Two lower links carry implements behind a tracked machine. A cross tube joins them, and a cylinder turns that tube to lift both.

Distances run along the link from its pivot.

- Pivot: a turned boss of 70 mm outside diameter and 48 mm long, welded in. It turns in a fork with a 60 mm gap.
- Cross tube, 139.7 mm diameter, butts against the link's inner face at 400 and is welded all round.
- A bought weld-on hook joins at 605. Its square end is 90 mm high and 36 mm thick; its ball is at 700.
- With the cylinder at full force, one hook alone may carry 39 kN. The other link's pivot then holds 59 kN.
- Outdoors, with mud and knocks.
- Eight a year.

The lifting moment enters at the cross tube, so the link bends most there and again where the hook is welded on. A flat plate can be made deep at exactly those places. It is 25 mm S355, laser cut, which welds well to boss, tube and hook.

At the hook the plate is 90 mm deep, to match the hook's end: 39,000 N x 95 mm / 33,750 mm3 = 110 MPa. From there it widens to about 162 mm at the tube. The worst bending comes from the pivot's side: 59,000 x 400 / 109,600 = 215 MPa. About 11 mm of land is left round the tube for the weld.

Toward the pivot the plate tapers to an eye of 108 mm. Its hole of 70.3 mm takes the boss with a little play for welding and leaves 19 mm of metal round it. The plate is symmetric, so one shape serves both sides.

The model, in FreeCAD:

```python
"""Hitch link. From its pivot along x; the hook is welded to its square end."""

import math
import FreeCAD as App
import Part
from FreeCAD import Vector

SLIP = 0.3  # play of a turned part in a cut hole
HITCH_TUBE_D = 139.7
LINK_L = 700
LINK_T = 25
HOOK_L = 95
TUBE_AT = 400


def polar(r, angle, centre=(0, 0)):
    return centre[0] + r * math.cos(math.radians(angle)), centre[1] + r * math.sin(math.radians(angle))


def heading(a, b):
    return math.degrees(math.atan2(b[1] - a[1], b[0] - a[0]))


def touch(point, centre, r, turn):
    """The angle at which a line from the point touches the circle."""
    return heading(centre, point) + turn * math.degrees(math.acos(r / math.dist(point, centre)))


def eye(centre, r, *points):
    """An outline, counter-clockwise through the points, that closes round an eye."""
    first = touch(points[0], centre, r, -1)
    last = touch(points[-1], centre, r, 1)
    middle = (last + first % 360) / 2
    start, back, stop = [Vector(*polar(r, angle, centre)) for angle in (first, middle, last)]
    sides = Part.makePolygon([start] + [Vector(*p) for p in points] + [stop])
    return Part.Face(Part.Wire(sides.Edges + [Part.Arc(stop, back, start).toShape()]))


end, deep = LINK_L - HOOK_L, HITCH_TUBE_D / 2 + 12
profile = eye((0, 0), 54, (TUBE_AT, -deep), (end, -45), (end, 45), (TUBE_AT, deep))
profile.translate(Vector(0, 0, -LINK_T / 2))
link = profile.extrude(Vector(0, 0, LINK_T))

corners = [e for e in link.Edges if abs(e.CenterOfMass.x - TUBE_AT) < 1e-4]
link = link.makeFillet(100, corners)

result = link.cut(Part.makeCylinder((70 + SLIP) / 2, LINK_T + 2, Vector(0, 0, -LINK_T / 2 - 1)))
Part.show(result)
```
